Two small servo motors in a robot's forearm each drive a toothed belt toward the wrist, and each hangs on one of these parts, by which its belt is also tensioned. The motor has a 40 mm square flange, a 30 mm pilot 2.5 mm high and four M4 screws on a 46 mm circle, put in from the motor's side. With the motor's axis as zero, x away from the wrist and y up, the casting offers three M4 bosses at (−36, 10), (−36, −24) and (10, −32), level with the motor's flange; the second motor faces the other side of the forearm, with its bosses at the same x and y. Beside the first motor a boss for a cover screw, 13 mm across, stands at (−25, 27) and rises past the plate. The motor must move 6 mm toward the wrist to lay the belt and 2 mm away to tighten it, the belt pulls with about 110 N up to 19 mm from the flange, and 800 are needed a year.

Both sides have their bosses at the same places, so one flat plate serves both motors if it is turned over for the second. That is why it has no countersinks, steps or bends.

It is laser cut from 4 mm S235, drilled, tapped and zinc plated. A 30.3 mm hole takes the pilot. The four M4 threads go right through, with nearly six turns each, and work from either face.

Three slots of 12.5 × 4.5 mm lie nearly along the belt's pull. Their length is the screw's clearance of 4.5 mm plus the 8 mm of travel, and they are set 2 mm off the bosses so that 6 mm of it lies toward the wrist and 2 mm away. Two slots lie on the wrist's side of the motor and one below it. Along the belt's pull they are 46 mm apart, so the tilt of 110 N × 19 mm = 2.1 N m puts only about 46 N on a screw.

The upper edge slopes down from (−13, 21) to (−26, 17), so that the first motor's plate passes the cover screw's boss. If the edge ran level as far as (−21, 21), it would meet the boss after 2.3 mm of the slide toward the wrist, and at 6 mm would overlap it by 0.5 mm. The slope clears the boss by 1 mm over the whole travel and leaves 1.6 mm of metal beside the nearest M4 thread, about as much as an M4 nut has.

The part in CadQuery (millimetres):

```python
"""Wrist motor plate."""

import cadquery as cq

SLACK, TAKE_UP = 6, 2  # travel of the plates that tighten the belts: to lay a belt over its flanges, and past its nominal length
CLEARANCE = {3: 3.4, 4: 4.5, 5: 5.5, 6: 6.6, 8: 9, 10: 11, 12: 13.5, 16: 18}

# J5 and J6
SERVO_PILOT = 30
SERVO_CIRCLE = 46
SERVO_SCREW = 4

WRIST_PLATE_T = 4
PLATE_SCREW = 4
PLATE_SLOTS = ((-36, 10), (-36, -24), (10, -32))


def wrist_motor_plate():
    """Both wrist motors have the same plate, one of them turned over."""
    corners = [(22, 21), (-13, 21), (-26, 17), (-45, 17), (-45, -31), (-4, -39), (22, -39)]  # the slope after the second passes a cover screw's boss
    slots = [(x + (SLACK - TAKE_UP) / 2, y) for x, y in PLATE_SLOTS]
    width = CLEARANCE[PLATE_SCREW]
    return (
        cq.Workplane("XY")
        .polyline(corners)
        .close()
        .extrude(WRIST_PLATE_T)
        .edges("|Z and (<X or >X or <Y)")
        .fillet(5)
        .edges("|Z")
        .edges(cq.selectors.BoxSelector((-27, 16, -1), (-12, 22, WRIST_PLATE_T + 1)))
        .fillet(4)
        .faces(">Z")
        .workplane(origin=(0, 0, 0))
        .tag("top")
        .hole(SERVO_PILOT + 0.3)
        .workplaneFromTagged("top")
        .pushPoints(slots)
        .slot2D(width + SLACK + TAKE_UP, width)
        .cutThruAll()
        .workplaneFromTagged("top")
        .polarArray(SERVO_CIRCLE / 2, 45, 360, 4)
        .hole(SERVO_SCREW)
    )


result = wrist_motor_plate()
```
